A six-axis arm turns on this foot; 100 a year. Measure from the foot's centre, z up from its underside. Below is a steel plate with four M16 threads on a 298 square and two 12 mm dowels at (112, 149) and (-112, -149). On top, at z 228, sits a hollow reducer with a 190 land, an 80 mm pilot 6 long and twelve M12 threads on a 150 circle, screwed from below. A stop bolt, M12, stands at radius 150, 25° from +x. A connector box, 200 by 150, is fixed at x -160 with M6 screws at y ±86, z 64 and 186, and its cables rise through the reducer's middle. An earth screw is needed beside it. The worst moment is an estimated 4,900 N m, when the arm hits its stop.

The cables need a hollow from the rear to the middle, and the reducer's screws need room from below. At 100 a year that is a sand casting on one core, which also forms the rear opening, 150 by 104. I choose iron because weight does no harm in a foot.

The body tapers from a 343 foot to 312 at the top, with walls of about 12 and more. At 4,900 N m the wall sees roughly 10 MPa, even with the opening taken out. The roof is 28 thick, bored 80 for the pilot. With the arm over a corner, one foot bolt takes 4,900/(√2 × 0.298) = 11.6 kN, on a pad 22 thick.

A boss runs the full height under the stop bolt. Foot and top are milled flat; the core forms the plug face too. The seats of the twelve M12 screws under the roof and of the four foot bolts are spot-faced, to leave 28 and 22, because a head on raw casting bends its screw and loses preload. The earth screw's seat is spot-faced too, and kept free of paint. The dowel holes are reamed together with the plate, once the arm is lined up.

The part in FreeCAD (millimetres):

```python
"""Arm base."""

import math
import FreeCAD as App
import Part
from FreeCAD import Vector

DRAFT = 1.5
FOOT, FOOT_T, FOOT_BOLT_SQUARE = 343, 22, 298
FOOT_DOWELS = [(112, 149), (-112, -149)]
J1_STOP_R = 150
J1_STOP_ANGLE = 25
BASE_EARTH_AT = (-88, 36)
BASE_H, BASE_TOP_R, BASE_ROOF_Z, BASE_REAR_X, BASE_WALL = 228, 156, 200, -160, 13
PLUG_BOX_Z = 125
PLUG_BOX_W = 200
PLUG_BOX_SCREWS = [(y, PLUG_BOX_Z + z) for y in (-86, 86) for z in (-61, 61)]
J1_CARRIER_PCD = 150
J1_CARRIER_SCREWS = 12
PITCH = {3: 0.5, 4: 0.7, 5: 0.8, 6: 1, 8: 1.25, 10: 1.5, 12: 1.75, 16: 2}
CLEARANCE = {3: 3.4, 4: 4.5, 5: 5.5, 6: 6.6, 8: 9, 10: 11, 12: 13.5, 16: 18}

X, Y, Z = Vector(1, 0, 0), Vector(0, 1, 0), Vector(0, 0, 1)


def slip(d):
    """The reamed hole that slides over a dowel."""
    return d + 0.02


def polar(radius, angle, centre=(0, 0)):
    return centre[0] + radius * math.cos(math.radians(angle)), centre[1] + radius * math.sin(math.radians(angle))


def circle(pcd, count, start=0, centre=(0, 0)):
    return [polar(pcd / 2, start + k * 360 / count, centre) for k in range(count)]


def rectangle(width, height, centre=(0, 0)):
    return [(centre[0] + u * width / 2, centre[1] + v * height / 2) for u, v in ((1, 1), (-1, 1), (-1, -1), (1, -1))]


J1_STOPS = circle(2 * J1_STOP_R, 2, J1_STOP_ANGLE)


def outline(points, z=0, inset=0):
    """A closed wire through (x, y, corner radius) points, moved inwards by inset."""
    spots, corners = [Vector(p[0], p[1], z) for p in points], []
    for k, p in enumerate(points):
        here, radius = spots[k], p[2]
        back, on = (spots[k - 1] - here).normalize(), (spots[(k + 1) % len(spots)] - here).normalize()
        half = back.getAngle(on) / 2
        inward = (back + on).normalize()
        leg, reach = radius / math.tan(half), radius / math.sin(half)
        centre = here + inward * reach
        arc = (here + back * leg, here + inward * (reach - radius), here + on * leg)
        corners.append([centre + (spot - centre) * ((radius - inset) / radius) for spot in arc])
    edges = []
    for corner, after in zip(corners, corners[1:] + corners[:1]):
        edges.append(Part.Arc(*corner).toShape())
        edges.append(Part.LineSegment(corner[-1], after[0]).toShape())
    return Part.Wire(edges)


def drilled(d, depth, at):
    return Part.makeCylinder(d / 2, depth, at, -Z)


def bored(d, depth, at, lead=0.5):
    """A seat with a lead-in chamfer."""
    mouth = Part.makeCone(d / 2 + lead, d / 2, lead, at, -Z)
    return mouth.fuse(Part.makeCylinder(d / 2, depth - lead, at - Z * lead, -Z))


def tapped(size, depth, at, way):
    """A blind thread along way, with the tap drill's run-out and point under it."""
    core, end = round(size - PITCH[size] + 0.01, 1), depth + 2 * PITCH[size]
    thread = Part.makeCylinder(size / 2, depth, at, way)
    run_out = Part.makeCylinder(core / 2, end - depth, at + way * depth, way)
    tip = Part.makeCone(core / 2, 0, 0.3 * core, at + way * end, way)
    return thread.multiFuse([run_out, tip])


def drafted(points, reach, edge):
    """One side of a casting: an outline drawn from the parting with draft, its far edges rounded."""
    inset = reach * math.tan(math.radians(DRAFT))
    side = Part.makeLoft([outline(points), outline(points, reach, inset)], True, True)
    top = max(side.Faces, key=lambda f: f.CenterOfMass.z)
    return side.makeFillet(edge, top.Edges)


def foot_blend():
    """The section of the 6 mm fillet between a foot and the conical wall."""
    lean = math.atan((FOOT / 2 - BASE_TOP_R) / BASE_H)
    heel = FOOT / 2 - (FOOT / 2 - BASE_TOP_R) * FOOT_T / BASE_H
    radius = 6
    centre = Vector(heel + radius / math.tan(math.pi / 4 + lean / 2), 0, FOOT_T + radius)
    low, middle, crown = (
        centre + Vector(math.cos(a), 0, math.sin(a)) * radius
        for a in (1.5 * math.pi, 1.25 * math.pi + lean / 2, math.pi + lean)
    )
    corners = [
        crown,
        Vector(heel - 3, 0, crown.z),
        Vector(heel - 3, 0, FOOT_T - 1),
        Vector(heel + 7, 0, FOOT_T - 1),
        Vector(heel + 7, 0, FOOT_T),
        low,
    ]
    edges = [Part.LineSegment(a, b).toShape() for a, b in zip(corners, corners[1:])]
    edges.append(Part.Arc(low, middle, crown).toShape())
    return Part.Face(Part.Wire(edges))


def base_shape():
    corner, half = FOOT / 2, PLUG_BOX_W / 2 + 10
    shape = Part.makeCone(FOOT / 2, BASE_TOP_R, BASE_H)
    shape = shape.makeFillet(8, [e for e in shape.Edges if e.BoundBox.ZMin > BASE_H - 1])
    flat = [(corner - 12, 0), (corner + 10, 0), (corner + 10, BASE_H), (BASE_TOP_R - 2, BASE_H), (corner - 12, 0)]
    flat = Part.Face(Part.makePolygon([Vector(x, -corner, z) for x, z in flat]))
    shape = shape.cut(flat.extrude(Y * FOOT))
    rear = drafted(((BASE_REAR_X - 6, -half - 4, 10), (-20, -half - 4, 10), (-20, half + 4, 10), (BASE_REAR_X - 6, half + 4, 10)), 214, 5)
    shape = shape.fuse(rear).removeSplitter()
    shape = shape.cut(Part.makeBox(20, 2 * half + 20, BASE_H, Vector(BASE_REAR_X - 20, -half - 10, 0)))

    foot = drafted(((58, 58, 8), (corner, 58, 8), (corner, corner - 12, 6), (corner - 12, corner, 6), (58, corner, 8)), FOOT_T, 3)
    shape = shape.multiFuse([foot.rotated(Vector(), Z, 90 * k) for k in range(4)]).removeSplitter()
    shape = shape.fuse(Part.makeCone(23, 18, BASE_H, Vector(*J1_STOPS[0], 0))).removeSplitter()

    blend = foot_blend()
    blends = [blend.rotated(Vector(), Z, 90 * k + 23).revolve(Vector(), Z, 44) for k in range(4)]
    return shape.multiFuse(blends).removeSplitter()


def base_room():
    """The hollow under the reducer, open below and toward the plug box."""
    room = Part.makeCone(FOOT / 2 - BASE_WALL - 11, BASE_TOP_R - BASE_WALL - 2, BASE_ROOF_Z)
    room = room.makeFillet(12, [e for e in room.Edges if e.BoundBox.ZMin > BASE_ROOF_Z - 1])
    window = Part.makeBox(80, 150, 104, Vector(BASE_REAR_X, -75, PLUG_BOX_Z - 52))
    window = window.makeFillet(15, [e for e in window.Edges if e.BoundBox.XLength > 79])
    return room.fuse(window).removeSplitter()


def make_arm_base():
    base = base_shape().cut(base_room())
    holes = [bored(80, BASE_H - BASE_ROOF_Z, Vector(0, 0, BASE_H))]
    for x, y in circle(J1_CARRIER_PCD, J1_CARRIER_SCREWS):
        holes.append(drilled(CLEARANCE[12], BASE_H - BASE_ROOF_Z, Vector(x, y, BASE_H)))
    for x, y in rectangle(FOOT_BOLT_SQUARE, FOOT_BOLT_SQUARE):
        holes.append(drilled(CLEARANCE[16], FOOT_T, Vector(x, y, FOOT_T)))
    for x, y in FOOT_DOWELS:
        holes.append(drilled(slip(12), FOOT_T, Vector(x, y, FOOT_T)))
    holes.append(tapped(12, 22, Vector(*J1_STOPS[0], BASE_H), -Z))
    for y, z in PLUG_BOX_SCREWS:
        holes.append(tapped(6, 14, Vector(BASE_REAR_X, y, z), X))
    holes.append(tapped(5, 11, Vector(BASE_REAR_X, *BASE_EARTH_AT), X))
    return base.cut(holes).removeSplitter()


result = make_arm_base()
Part.show(result)
```
